- Keeps a robot's cable loom off the fast hollow shaft through which it rises.
- Datum: underside of the foot's roof, on the swivel axis, z up.
- The roof is 11 mm thick and has a 27 mm hole, 9 mm deep. Above that it's bored out to 36.5 mm for the shaft's lower end, which reaches down to z = 10. Screw heads below it leave a radius of 25 mm free.
- Above the roof, a shaft and pulley with a 29 mm bore turn at up to 2,100 rpm. They end at z = 70, with screw heads to z = 73.
- The loom is 21.5 mm thick and twists by 135° either way, rubbing lightly.
- It's fitted from below, before the cables, and must not turn or climb.
- 300 a year.

Between a 21.5 mm loom and a 29 mm spinning bore there's room for a thin wall only. I take 24 mm inside and 26.8 outside, which leaves the shaft 1.1 mm all round.

The foot of the tube is 27.05 mm over its first 8.5 mm and is pressed into the roof. A 33 mm flange, 3 mm thick, stops it from climbing and sets its height. The tube ends at z = 79, clear above the pulley's screw heads, so the loom can't sag on to them.

Both mouths are chamfered, the lower one by 1 mm, because the loom bends in there. It's turned from 6061 bar in one piece. Anodising gives the bore a hard skin against the rubbing.

CAD program (CadQuery, mm):

```python
"""Cable tube."""

import math
import cadquery as cq

EDGE = 0.3
LEAD = 0.5
TIGHT = 0.05
BASE_ROOF = 97
TUBE_D, TUBE_BORE, TUBE_TOP = 27, 24, 176


def broken(*corners):
    """A lathe profile of (radius, z) points; a third number is that corner's chamfer."""
    points = []
    for k, c in enumerate(corners):
        ends = (corners[k - 1], corners[(k + 1) % len(corners)]) if len(c) > 2 else ()
        points += [tuple(p + (q - p) * c[2] / math.dist(c[:2], end[:2]) for p, q in zip(c[:2], end)) for end in ends] or [c]
    return points


CABLE_TUBE = broken((TUBE_BORE / 2, -3, 1), (16.5, -3, EDGE), (16.5, 0, EDGE), ((TUBE_D + TIGHT) / 2, 0), ((TUBE_D + TIGHT) / 2, 8.5), (TUBE_D / 2 - 0.1, 9.5),
                    (TUBE_D / 2 - 0.1, TUBE_TOP - BASE_ROOF, EDGE), (TUBE_BORE / 2, TUBE_TOP - BASE_ROOF, LEAD))


def make_cable_tube():
    return cq.Workplane("XZ").polyline(CABLE_TUBE).close().revolve(360, (0, 0), (0, 1))


result = make_cable_tube()
```
